A robot shows its state by a coloured light that people see from all sides, and this part spreads that light and shields the lamp from splashes and knocks. Everything sits on a flat deck: a 63 mm lamp board, 1.6 mm thick on 0.5 mm washers, which this part must hold down, and round it a foam seal, 63.4 to 69.6 mm across and 2 mm thick, to be squeezed by a third. A 50 mm metal cover lies on top, 7.5 mm above the deck, with a pocket 8 mm wide and 1 mm deep in the middle of its underside. Its three M3 screws, at radius 19 mm, pass down to the deck through O-rings of 3 x 1 mm. 600 a year.

The light must leave sideways through a tough, diffusing wall. Polycarbonate takes knocks, and moulding gives wall, roof and bosses in one piece. The gate goes in the middle of the roof, where its stub hides in the cover's pocket.

The part is a shallow dish, 70 mm across, with a 2 mm wall and roof. The wall has 1.8° of draft outside and 2.7° inside. A 4 mm outer and a 2 mm inner radius keep the wall even round the corner.

Its rim stops 1.35 mm above the deck and squeezes the 2 mm foam by a third. Three hollow bosses end at 2.1 mm, exactly on the board's top, so the cover's screws clamp board and ring together. Round each screw the roof has a recess 5.3 mm wide and 0.8 mm deep, which squeezes the 1 mm O-ring by a fifth.

CAD program (build123d, mm):

```python
"""Light ring. A diffuser; its three bosses press the lamp board on its washers, and its rim squeezes the gasket."""

import math
from typing import NamedTuple
from build123d import *

DRAFT = 1.5
BOARD = 1.6
CAP_ANGLES = (0, 120, 240)  # of the cover's screws
WASHER = 0.5
PITCH = {2: 0.4, 2.5: 0.45, 3: 0.5, 4: 0.7, 5: 0.8, 6: 1}
LAMP_R, LAMP_HIGH, LAMP_WALL = 35, 7.5, 2
COVER_SCREW_R = 19
LAMP_GAP = 1.35
COVER_SEAL_SEAT = (5.3, 0.8)


def polar(r, angle, z=0):
    return Vector(r * math.cos(math.radians(angle)), r * math.sin(math.radians(angle)), z)


def taper(length):
    return length * math.tan(math.radians(DRAFT))


def broken(corners):
    """A closed outline as (x, y, radius of the arc that ends there). A corner's third size is its chamfer or, if negative, its fillet."""
    points = []
    for before, here, after in zip([corners[-1], *corners], corners, [*corners[1:], corners[0]]):
        if len(here) == 2:
            points.append((*here, 0))
            continue
        at, size = Vector(here[:2]), here[2]
        back, on = (Vector(before[:2]) - at).normalized(), (Vector(after[:2]) - at).normalized()
        leg = size if size > 0 else -size / math.tan(math.radians(back.get_angle(on) / 2))
        start, end = at + back * leg, at + on * leg
        points += [(start.X, start.Y, 0), (end.X, end.Y, math.copysign(size, back.cross(on).Z) if size < 0 else 0)]
    return points


def section(corners, plane=Plane.XZ):
    """The sketch of a closed outline; for a round piece its corners are (radius, height)."""
    points = broken(corners)
    with BuildSketch(plane) as sketch:
        with BuildLine():
            for start, end in zip([points[-1], *points], points):
                if end[2]:
                    RadiusArc(start[:2], end[:2], end[2])
                else:
                    Line(start[:2], end[:2])
        make_face()
    return sketch.sketch


class Holes(NamedTuple):
    """Like holes. Each spot is a mouth and the way in. Kinds: drill, flat (a counterbore), ream, tap."""
    spots: list
    d: float
    depth: float
    kind: str = "drill"
    blind: bool = False
    sink: float = 0
    fine: float = 0

    @property
    def pitch(self):
        return self.fine or PITCH[self.d]

    @property
    def pilot(self):
        """Diameter and depth of the drilled hole."""
        d = {"tap": lambda: self.d - self.pitch, "ream": lambda: self.d - 0.2}.get(self.kind, lambda: self.d)()
        return round(d, 2), self.depth + 1.6 * self.blind


DOWN = Vector(0, 0, -1)
FOOT = (Align.CENTER, Align.CENTER, Align.MIN)


def circle_of(r, angles, z, way):
    return [(polar(r, angle, z), way) for angle in angles]


def drill(patterns):
    """Cuts the holes into the part that is being built."""
    for holes in patterns:
        with Locations(*[Plane(mouth, z_dir=way) for mouth, way in holes.spots]):
            Cylinder(holes.d / 2, holes.depth, align=FOOT, mode=Mode.SUBTRACT)
            if holes.blind:
                Cylinder(holes.pilot[0] / 2, holes.pilot[1], align=FOOT, mode=Mode.SUBTRACT)
            if holes.sink:
                Cone(holes.sink / 2, 0, holes.sink / 2, align=FOOT, mode=Mode.SUBTRACT)


def light_ring_outline(inset):
    return [(0, LAMP_GAP), (LAMP_R - inset, LAMP_GAP), (LAMP_R - inset - taper(LAMP_HIGH), LAMP_HIGH - inset, inset - 4), (0, LAMP_HIGH - inset)]


def cover_seal_seats():
    return [Holes(circle_of(COVER_SCREW_R, CAP_ANGLES, LAMP_HIGH, DOWN), *COVER_SEAL_SEAT)]


foot = WASHER + BOARD
with BuildPart() as part:
    revolve(section(light_ring_outline(0)), Axis.Z)
    revolve(section(light_ring_outline(LAMP_WALL)), Axis.Z, mode=Mode.SUBTRACT)
    with Locations((0, 0, foot)), PolarLocations(COVER_SCREW_R, len(CAP_ANGLES)):
        Cone(3.3, 3.4, LAMP_HIGH - foot - 1, align=FOOT)
        Cone(1.8, 1.7, LAMP_HIGH - foot, align=FOOT, mode=Mode.SUBTRACT)
    drill(cover_seal_seats())

result = part.part
```
